- Drives a robot's rubber crawler belt from inside. Datum: the belt's middle plane on the axle's axis.
- Belt: 70 mm wide, 4 mm thick back, with drive lugs at 25 mm pitch. A lug is 14 mm wide across the belt, 9 mm high, and tapers along the belt from 16 to 7 mm.
- The belt's inner face should run at 46 mm radius.
- Axle: 15 mm, with a 4 mm cross hole in the middle plane.
- A fixed bearing nose, 34 mm across, ends 21 mm from the middle plane on one side. The side plates are at ±38 mm.
- Torque 3.5 N m, 4.3 at most, both ways, at 30 rpm.
- Dust and grit from hall floors.
- Yearly need: 6.

Twelve lugs at 25 mm make 300 mm a turn, a radius of 47.7 mm. That lies inside the belt's back, between 46 and 50 mm, so twelve is the right number.

Solid teeth would pack with grit. I use twelve round bars of 8 mm between two rims instead, and the dirt falls through. The groove is 18 mm wide for the 14 mm lugs. At 4.3 N m a single bar at 41.5 mm radius takes 104 N. Held at both ends over 18 mm, it sees about 5 MPa.

Bars, rims, webs and hub would be several pieces if machined, so it is printed in PA12 powder as one. The bore is reamed to 15.05 mm. A 4 mm cross hole takes a pin through the 28 mm hub, which presses on the nylon with about 8 MPa. The hub is 40 mm long and stays 1 mm clear of the bearing nose.

CAD program (build123d, mm):

```python
"""Sprocket."""

from build123d import *

LEAD_IN = 0.5
TRACK_R = 60
BELT_T = 4
SHOE_H = 10
SPROCKET_BARS = 12
WHEEL_R = TRACK_R - SHOE_H - BELT_T
WHEEL_GROOVE = 18
BAR_D, BAR_R, RIM_W, RIM_T, WEB_T, SPROCKET_HUB, SPROCKET_L = 8, 41.5, 10, 5, 4, 28, 40  # sprocket
SPROCKET_BORE, SPROCKET_WINDOW, SPROCKET_WINDOW_R, DRIVE_PIN = 15.05, 14, 26, 4


def outline(*corners):
    """A closed outline through these corners; a third number rounds that corner."""
    with BuildSketch() as sketch:
        with BuildLine():
            Polyline(*[c[:2] for c in corners], close=True)
        make_face()
        for x, y, r in [c for c in corners if len(c) > 2]:
            fillet(sketch.vertices().sort_by_distance((x, y, 0))[0], r)
    face = sketch.sketch.face()
    return face if face.normal_at().Z > 0 else -face


def lathe(*corners):
    """A turned shape about z from its half section (r, z)."""
    section = Plane.XZ * outline(*corners)
    with BuildPart() as shape:
        revolve(section, Axis.Z)
    return shape.part


g, end = WHEEL_GROOVE / 2, SPROCKET_L / 2
half = [(SPROCKET_BORE / 2, end - LEAD_IN), (SPROCKET_BORE / 2 + LEAD_IN, end), (SPROCKET_HUB / 2, end), (SPROCKET_HUB / 2, g + WEB_T, 3),
        (WHEEL_R - RIM_T - 4, g + WEB_T), (WHEEL_R - RIM_T, g + RIM_W), (WHEEL_R, g + RIM_W), (WHEEL_R, g), (SPROCKET_HUB / 2, g)]
blank = lathe(*half, *[(r, -z, *rest) for r, z, *rest in half[::-1]])
with BuildPart() as sprocket:
    add(blank)
    with PolarLocations(BAR_R, SPROCKET_BARS, 180 / SPROCKET_BARS):
        Cylinder(BAR_D / 2, WHEEL_GROOVE)
    with PolarLocations(SPROCKET_WINDOW_R, 6):
        Hole(SPROCKET_WINDOW / 2)
    Cylinder(DRIVE_PIN / 2, SPROCKET_HUB + 2, rotation=(0, 90, 0), mode=Mode.SUBTRACT)

result = sprocket.part
```
